- Outer left cover of a delivery robot, from z 30 to z 918. A technician changes it with the robot standing.
- Datum: centre line x = 0, axle y = 0 (rearwards positive), floor z = 0; left is negative x.
- Front and back covers end at x −221; the top cover begins at z 918.6.
- Inside: frame flanges at x −218.8 with free lower edges at z 611 and 895, near y −34 and 144, for hooks that rise behind them from below; the wall's inner face stands 15 mm outside them. Two M4-tapped blocks at y ±108, z 89, faces at x −233.8.
- A brake release knob, 26 mm across, reaches x −239.5 at y 0, z 70, and moves 9 mm up and 5 down. A hand must get to it. The hub turns behind it, out to x −216.5; a rubber blind grommet for a 50 mm hole keeps fingers off it in service.
- M18 sonars at (y, z) = (−145, 140) and (120, 140).
- Limit: x −275.
- It meets door frames and luggage carts.
- 300 a year.

A shallow shell nearly 900 mm high, at 300 a year, is a job for vacuum forming: 3 mm ABS sheet that ends at about 2.7, trimmed, drilled and painted. The rims have 4 degrees of draft and stop 0.6 mm short of the neighbouring covers.

The plain inner face at x −233.8 would hit the brake knob, so the wall bulges 12 mm over the wheel and clears it by about 6. A 50 mm hole in the bulge lets fingers turn the knob anywhere in its travel. The grommet must be back in it before the robot drives, as the hub turns only 32 mm behind the outer face.

So large a flat face would drum and dent. Two raised fields, 350 × 250 and 300 × 210 mm and 2 mm high, stiffen it. They leave flat bands at z 611 and 895, where hooks can be bonded that rise behind the flanges as the wall is pushed up. They hold the wall in, not up. Only two screw holes are then needed, both low down at the blocks; their screws carry the weight, so the wall must be held while they are undone.

The part in CadQuery (millimetres):

```python
"""Left side wall."""

import math
import cadquery as cq

SKIN = 2.7  # formed from 3 mm sheet
FORM_DRAFT = 4
SEAM = 0.6
FIELD_H = 2  # stiffening fields in formed covers
M4_CLEAR = 4.5
HEM_Z = 30  # lower edge of the covers
BACK_Y = 250
INNER_X = 221  # covers and sills between the side walls
SIDE_X = 236.5
SIDE_TOP = 918
SIDE_EDGE = 7
KNEE_Y, KNEE_Z, LEAN = -192, 864, 50  # the arch leans back from here
SIDE_FOOT = [(-194, -20, 15), (-209, 236, 60), (KNEE_Y, 274, 70)]  # y, z, radius
TUCK_AT, TUCK_TURN, TUCK_R = (-95, 30), 30, 330  # the lower front corner turns in
BULGE_Z, BULGE_R, BULGE_H = 78, 93, 12  # over the drive wheel
SIDE_FIELDS = [(30, 440, 350, 250), (55, 765, 300, 210)]  # y, z, length, height
FLANK_SONARS, KNOB_WAY = [(-145, 140), (120, 140)], 50  # y, z; the hole to the brake's hand release
CHASSIS_Z = 96  # underside of the chassis, from which the screw blocks hang
WHEEL_D = 140
AXLE_Z = WHEEL_D / 2
CLEAT = 14.287
CLEAT_YS = (-108, 108)
CLEAT_Z = CHASSIS_Z - CLEAT / 2
SONAR_HOLE = 18.5
FAR = 1200


def about(half, middle=0):
    return middle - half, middle + half


def outline(corners, x, inset=0):
    """A wire at x through corners (y, z, radius)."""
    face = cq.Face.makeFromWires(cq.Wire.makePolygon([cq.Vector(x, y, z) for y, z, _ in corners], close=True))
    for y, z, radius in corners:
        corner = cq.Vector(x, y, z)
        nearest = min(face.Vertices(), key=lambda v: (v.Center() - corner).Length)
        face = face.fillet2D(radius, [nearest])
    wire = face.outerWire()
    return wire.offset2D(-inset, "intersection")[0] if inset else wire


def pad(u, v, radius, inset=0):
    """Corners of a rounded rectangle."""
    (u0, u1), (v0, v1), r = u, v, radius - inset
    u0, u1, v0, v1 = u0 + inset, u1 - inset, v0 + inset, v1 - inset
    return [(u0, v0, r), (u1, v0, r), (u1, v1, r), (u0, v1, r)]


def brow_y(z):
    return KNEE_Y + (z - KNEE_Z) * math.tan(math.radians(LEAN))


def side_body(depth):
    """The right side wall as a solid, longer and deeper than it is trimmed."""
    face, foot = SIDE_X - depth, INNER_X - 14
    corners = [*SIDE_FOOT, (KNEE_Y, KNEE_Z, 180), (brow_y(960), 960, 15), (BACK_Y + 2, 960, 15), (BACK_Y + 2, -20, 15)]

    bulge_r = BULGE_R - depth * 0.4
    bulge = (
        cq.Workplane(obj=cq.Solid.makeCone(bulge_r, bulge_r - BULGE_H - 2, BULGE_H + 2))
        .rotate((0, 0, 0), (0, 1, 0), 90)
        .translate((face - 2, 0, BULGE_Z))
        .faces(">X")
        .edges()
        .fillet(12 - depth)
    )

    turn, r = math.radians(TUCK_TURN), TUCK_R - depth
    tuck = (
        cq.Workplane(cq.Plane(origin=(SIDE_X, *TUCK_AT), xDir=(1, 0, 0), normal=(0, -math.sin(turn), math.cos(turn))))
        .moveTo(r - TUCK_R, 0)
        .lineTo(r - TUCK_R, FAR)
        .lineTo(-r - TUCK_R, FAR)
        .lineTo(-r - TUCK_R, 0)
        .threePointArc((-TUCK_R, -r), (r - TUCK_R, 0))
        .close()
        .extrude(FAR, both=True)
    )

    narrowing = (SIDE_X + 2 - foot) * math.tan(math.radians(FORM_DRAFT))
    sections = [outline(corners, foot, depth - 1), outline(corners, SIDE_X + 2, depth - 1 + narrowing)]
    body = cq.Workplane(obj=cq.Solid.makeLoft(sections, True)).intersect(tuck)

    crown = [f for f in body.faces().vals() if f.normalAt().x > 0.7]
    edges = [e for f in crown for e in f.Edges()]
    rim = [e for e in edges if sum(e.isSame(other) for other in edges) == 1]
    body = body.newObject(rim).fillet(SIDE_EDGE - depth)

    body = body.union(bulge)
    slope = (FIELD_H + 0.5) * math.tan(math.radians(78))
    for y, z, length, height in SIDE_FIELDS:  # stiffening fields
        u, v = about(length / 2, y), about(height / 2, z)
        base = outline(pad(u, v, 36, depth * 0.1), face - 0.5)
        top = outline(pad(u, v, 36, depth * 0.1 + slope), face + FIELD_H)
        body = body.union(cq.Workplane(obj=cq.Solid.makeLoft([base, top], True)))
    return body


SIDE_HOLES = {M4_CLEAR: [(y, CLEAT_Z) for y in CLEAT_YS], SONAR_HOLE: FLANK_SONARS, KNOB_WAY: [(0, AXLE_Z)]}


def make_right_side_wall():
    trim = (
        cq.Workplane("XY", origin=(INNER_X + SEAM, -FAR, HEM_Z))
        .box(FAR, 2 * FAR, SIDE_TOP - HEM_Z, centered=False)
    )
    wall = side_body(0).intersect(trim).cut(side_body(SKIN))
    for d, at in SIDE_HOLES.items():
        wall = wall.cut(cq.Workplane("YZ").pushPoints(at).circle(d / 2).extrude(FAR))
    return wall


result = make_right_side_wall().mirror("YZ")
```
